The lower edge of a cart's cloth side door flaps in the wind and rubs on wet crops, so it needs a reinforcement sewn along it. From the rear end of that edge, the line runs to 455 mm forward and 7 mm up, then to 1,235 forward and 27 down, and ends at 1,265 forward, level with the start. A clear window is sewn into the door above. At the closest place, 1,205 mm forward, its opening is 41 mm above the edge, and the window film laps 15 mm past the opening. The reinforcement must not lie on the film. It has to roll up with the door and stand sun and rain; 20 a year.

The edge needs a second layer that is as soft as the door itself, or the door would not roll up. I use a strip of the same kind of coated fabric, 0.5 mm thick.

The strip's lower side follows the door's edge through all its corners, so the two layers end together and one row of stitches can hold them. Its upper side is the same line moved up.

The height comes from the window. At the closest place there are 41 mm between edge and opening, and the film takes 15 of them, which leaves 26. A strip 25 mm high just fits below the film and has room for a seam along both sides. It is cut flat with a knife round a template; for 20 a year a cutting die would not pay.

CAD program (build123d, mm):

```python
"""Door hem: y runs forward from the rear axle, z up from the ground; the rear end of the door's edge is at y = 245, z = 365."""

import math
from build123d import *

def sin(degrees):
    return math.sin(math.radians(degrees))


def tan(degrees):
    return math.tan(math.radians(degrees))


CLOTH = 0.5
HEM = 25
DOOR_FOOT = [(245, 365), (700, 372), (1480, 338), (1510, 365)]


def route(points, radii=0, close=False):
    """A line through the points, with its corners rounded."""
    points = [Vector(p) for p in points]
    count = len(points)
    corners = range(count) if close else range(1, count - 1)
    radii = radii if isinstance(radii, list) else [radii] * len(corners)
    turns = [] if close else [[points[0]]]
    for k, radius in zip(corners, radii):
        corner = points[k]
        back, on = (points[k - 1] - corner).normalized(), (points[(k + 1) % count] - corner).normalized()
        half = back.get_angle(on) / 2
        middle = corner + (back + on).normalized() * (radius / sin(half) - radius)
        turns.append([corner + back * (radius / tan(half)), middle, corner + on * (radius / tan(half))] if radius else [corner])
    turns.append(turns[0][:1] if close else [points[-1]])
    edges = []
    for turn, following in zip(turns, turns[1:]):
        if len(turn) == 3:
            edges.append(Edge.make_three_point_arc(*turn))
        edges.append(Edge.make_line(turn[-1], following[0]))
    return Wire(edges)


def outline(*corners):
    """A face with these corners, each (u, v) or (u, v, radius)."""
    face = Face(route([c[:2] for c in corners], [c[2] if len(c) > 2 else 0 for c in corners], close=True))
    return face if face.normal_at().Z > 0 else -face


def panel(thick, *corners):
    """A flat panel in the cart's side view."""
    with BuildPart() as cloth:
        with BuildSketch(Plane.YZ):
            add(outline(*corners))
        extrude(amount=thick / 2, both=True)
    return cloth.part


result = panel(CLOTH, *DOOR_FOOT, *[(y, z + HEM) for y, z in DOOR_FOOT[::-1]])
```
